- Job: the soft layer between a rigid thigh shell and the wearer's leg, in a walking brace.
- Datum: the knee axis; heights go up from it, depths go back from the plane of the side bars.
- Shell's inner face, a rounded oval: 119 mm wide and 51 deep at height 66; 126 and 57 at 104; 134 and 63 at 140; 141 and 67 at 175; 148 and 71 at 209.
- The shell runs from height 76 to 196 at its front edges and about 202 at the back. Its front edges lie 22 mm ahead of the bars.
- Four thin force sensors, 14 mm across, lie flush in the shell's face, with their tails led outward through the shell, and must feel the leg through this layer.
- Load: 130 N m at the knee, passed on about 136 mm above it, so up to 950 N on the back.
- Worn for hours indoors, with sweat; must be replaceable.
- 20 a year, each to its own leg.

The layer has to spread 950 N without hiding the sensors, so it is thin and even: 3 mm of felt. Spread over roughly 125 × 116 mm of the shell's back, the load is 950 / 14,500 = 0.07 MPa.

Felt can be cut flat to each wearer's pattern and pressed into the oval, which needs no mould for a single leg. Adhesive tape holds it, so it peels out when it is worn.

It follows the shell's inner face all the way round the back and ends 16 mm ahead of the bars, 6 mm short of the shell's front edges. The lower edge, at height 78, lies 2 mm inside the shell. The upper edge, at 194, lies 2 mm inside at the front and about 8 mm at the back. The felt's edges are therefore backed all round, and none can roll over the rim. It has no holes, because the sensors' tails leave outward through the shell.

The part in CadQuery (millimetres):

```python
"""Thigh liner."""

import math
import cadquery as cq

THIGH_ROWS = [(66, -64, 61, 54), (104, -64, 68, 60), (140, -64, 76, 66), (175, -64, 83, 70), (209, -64, 90, 74)]
FULLNESS = 2.2  # of a section; 2 is an ellipse
SHELL_WALL = 3
LINER_T, LINER_FRONT = 3, 16
THIGH_LINER_Z = (78, 194)
FAR = 150  # reach of a cut that goes through everything


def polar(radius, degrees):
    return radius * math.cos(math.radians(degrees)), radius * math.sin(math.radians(degrees))


def row_at(rows, z):
    """The row at any height, on a smooth curve through the given ones."""
    k = max(i for i in range(len(rows) - 1) if i == 0 or rows[i][0] <= z)
    before, a, b, after = rows[max(k - 1, 0)], rows[k], rows[k + 1], rows[min(k + 2, len(rows) - 1)]
    step = b[0] - a[0]
    t = (z - a[0]) / step
    return [
        (1 + 2 * t) * (1 - t) ** 2 * a[i] + t * t * (3 - 2 * t) * b[i]
        + step * t * (1 - t) * ((1 - t) * (b[i] - before[i]) / (b[0] - before[0]) - t * (after[i] - a[i]) / (after[0] - a[0]))
        for i in range(1, len(a))
    ]


def closed_curve(points):
    edge = cq.Edge.makeSpline(points, periodic=True, parameters=list(range(len(points) + 1)))
    return cq.Wire.assembleEdges([edge])


def leg_section(rows, z, grow):
    inner, outer, depth = row_at(rows, z)
    points = []
    for k in range(16):
        c, s = polar(1, 90 + 22.5 * k)
        reach = (abs(c) ** FULLNESS + abs(s) ** FULLNESS) ** (-1 / FULLNESS)
        points.append(cq.Vector((inner + outer) / 2 + ((outer - inner) / 2 + grow) * reach * c, (depth + grow) * reach * s, z))
    return closed_curve(points)


def leg_form(rows, grow):
    """The leg as a smooth solid, grown or shrunk all round."""
    low, high = rows[0][0], rows[-1][0]
    count = round((high - low) / 27)
    sections = [leg_section(rows, low + (high - low) * k / count, grow) for k in range(count + 1)]
    return cq.Workplane(obj=cq.Solid.makeLoft(sections))


def liner(rows, low, high):
    band = (
        cq.Workplane("XY", origin=(0, LINER_FRONT - FAR / 2, low))
        .box(2 * FAR, FAR, high - low, centered=(True, True, False))
    )
    return (
        leg_form(rows, -SHELL_WALL)
        .intersect(band)
        .cut(leg_form(rows, -SHELL_WALL - LINER_T))
    )


result = liner(THIGH_ROWS, *THIGH_LINER_Z)
```
